Where the shaft of our router motor leaves the rear cover, fine wood dust can reach the bearings through a gap of 0.25 mm a side. Design the rotating ring that shields this gap. The motor hangs with this end up, and at 24,000 rpm nothing may rub.

The datum is a shoulder on the shaft, 18.5 mm across, facing up. Above it the shaft is 16 mm. The cooling fan's flat plastic back sits 2 mm above the datum, and its hub is 23 mm across. An M5 screw clamps fan and ring down on the shoulder with about 2,000 N.

The fixed cover has a round boss, 28 mm across, whose top is 1 mm below the datum. The cover's flat face lies 4 mm below the datum. Vanes under the fan begin 29 mm from the axis, so stay well inside them.

The rotor is balanced to G1, and the ring comes off whenever bearings are changed. Quantity: 2,000 a year.

A rubbing lip is ruled out, so the ring makes a labyrinth. Its skirt hangs 3 mm below the shoulder, laps the boss by 2 mm and clears it by 0.25 mm a side. Dust must rise under the skirt and turn over the boss before it meets the gap at the shaft. Axially, 1 mm stays free above the boss and below the skirt.

The web is 2 mm thick, which puts the fan at its height. It also spreads the clamping force. Directly on the shoulder, the plastic would bear on a rim only 1.25 mm wide; on the ring, the whole 23 mm hub is supported, at 2,000 N / 214 mm² = 9 MPa. That calls for a stiff metal, and C45, turned and blackened, serves.

Bore and skirt are turned in one chucking so that the small gap stays even. The bore has 0.02 mm of play on the shaft. The 17 g ring can therefore sit 0.01 mm off centre, or 0.17 g mm. A 0.4 mm chamfer clears the corner at the shoulder.

The model, in CadQuery:

```python
"""Sealing ring."""

import cadquery as cq

SPIGOT_PLAY = 0.02
SEAL_GAP = 0.5
COVER_BOSS_D = 28
COVER_BOSS_H = 3
RING_D = 34
RING_T = 2
FAN_SEAT = 16

RING_SKIRT, RING_BORE = COVER_BOSS_D + SEAL_GAP, FAN_SEAT + SPIGOT_PLAY

result = (
    cq.Workplane("XY", origin=(0, 0, -COVER_BOSS_H))
    .circle(RING_D / 2)
    .extrude(COVER_BOSS_H + RING_T)
    .edges("%CIRCLE")
    .chamfer(0.3)
    .faces(">Z")
    .workplane()
    .hole(RING_BORE)
    .faces("<Z")
    .workplane()
    .hole(RING_SKIRT, COVER_BOSS_H)
    .edges(cq.selectors.RadiusNthSelector(0))
    .edges("<Z")
    .chamfer(0.4)
)
```
